Closing the barrel of a paint spray gun, this housing seals 3.5 bar air round a sliding valve tube and carries the knob that limits the needle's lift. With the barrel's end face as datum, the barrel offers an M10 x 1 thread 13 mm deep with a 60° mouth 11.6 mm wide; a valve spring with an 8 x 0.5 mm washer needs its stop 11.5 mm inside; the 3.5 mm tube ends 8.3 mm inside and moves back 4.2 mm, needing 0.2 mm of play and a 1 mm O-ring. Behind the tube a 5 mm needle collar and a 5.1 mm spring move freely, and the knob's M6 x 0.5 stem, its tip 5.1 to 8.1 mm outside the face, pulls back with up to 240 N; the knob's head comes in to 15.3 mm, and 20,000 a year are wanted.

Threads at both ends and a spanner grip make this a turned piece from 12 mm hexagon bar, in C360 brass, chromed.

A 60° cone behind the M10 thread seals on the barrel's mouth and centres the housing, so no washer is needed. The thread's relief is 8.6 mm over a 5.5 mm bore, or 34 mm²; 240 N puts 7 MPa in it.

The O-ring lies in an open recess in the nose, 5 mm wide and 1.5 mm deep. Round the 3.5 mm tube that leaves 0.75 mm for a 1 mm cord, a 25% squeeze. The spring's washer closes the recess, which saves cutting an inner groove. The hole behind it is 3.7 mm, for the tube's play.

The 5.5 mm bore gives collar and spring their room, and its outer 10.6 mm is tapped for the knob. The mouth stands 14.8 mm outside the barrel, 0.5 mm short of the knob's head when that is shut.

CAD program (FreeCAD, mm):

```python
"""Rear housing. It seats on a cone in the barrel. Its O-ring lies in an open recess, which the valve spring shuts with a washer. z runs outward, from 0.4 mm outside the barrel's end face."""

from math import radians, tan, cos, sin
import FreeCAD as App
import Part
from FreeCAD import Vector

RELIEF = 2  # pitches between a thread and its shoulder
CONE = 2 * tan(radians(30))
BARREL_THREAD = (10, 1)  # major diameter, pitch
KNOB_THREAD = (6, 0.5)
BARREL_END = 116.3
TAIL_CONE_D = 11.6
STEM_HOLE = 3.7
GROOVE_W = 1.5
STEM_RING_SEAT = 5
HOUSING_X, HOUSING_AF, HOUSING_D, HOUSING_END_D, HOUSING_L = 116.7, 12, 13.8, 10, 14.4
HOUSING_NOSE, HOUSING_WALL, HOUSING_BORE, HOUSING_TAP_L = -11.9, 3, 5.5, 10.6
HOUSING_FOOT = BARREL_END - HOUSING_X - (TAIL_CONE_D - BARREL_THREAD[0]) / CONE


def half_section(*corners):
    """The profile of a solid of revolution about z, through corners (diameter, z)."""
    points = [(0, corners[0][1]), *[(d / 2, z) for d, z in corners], (0, corners[-1][1])]
    return Part.Face(Part.makePolygon([Vector(x, 0, z) for x, z in points + points[:1]]))


def screw_end(thread, tip, shoulder):
    """Corners of a male thread from its chamfered tip to the relief at its shoulder."""
    d, pitch = thread
    way, root = (1 if shoulder > tip else -1), round(d - 1.4 * pitch, 1)
    relief = shoulder - way * RELIEF * pitch
    return [(root, tip), (d, tip + way * (d - root) / 2), (d, relief), (root, relief), (root, shoulder)]


def coned_end(thread, tip, foot, outer, slope=CONE):
    """Corners of a male thread, and of the cone behind it that seals and centres the piece."""
    return [*screw_end(thread, tip, foot), (thread[0], foot), (outer, foot + (outer - thread[0]) / slope * (1 if foot > tip else -1))]


def hexagon(af):
    """Hexagon bar along z."""
    r = af / 2 / cos(radians(30))
    points = [Vector(r * cos(radians(60 * i)), r * sin(radians(60 * i)), -50) for i in range(6)]
    return Part.Face(Part.makePolygon(points + points[:1])).extrude(Vector(0, 0, 100))


def bore(diameter, bottom, top):
    """Cylinder on the z axis, from bottom to top."""
    return Part.makeCylinder(diameter / 2, top - bottom, Vector(0, 0, bottom))


housing = half_section(
    *coned_end(BARREL_THREAD, HOUSING_NOSE, HOUSING_FOOT, HOUSING_AF - 0.1),
    (HOUSING_D, 0.4),
    (HOUSING_END_D, HOUSING_L - 0.5),
    (HOUSING_END_D - 1, HOUSING_L),
).revolve(Vector(0, 0, 0), Vector(0, 0, 1), 360)
housing = housing.common(hexagon(HOUSING_AF))
housing = housing.cut(bore(STEM_HOLE, HOUSING_NOSE, HOUSING_L))
housing = housing.cut(bore(STEM_RING_SEAT, HOUSING_NOSE, HOUSING_NOSE + GROOVE_W))
housing = housing.cut(bore(HOUSING_BORE, HOUSING_NOSE + HOUSING_WALL, HOUSING_L))
housing = housing.cut(bore(KNOB_THREAD[0], HOUSING_L - HOUSING_TAP_L, HOUSING_L))

result = housing
Part.show(result)
```
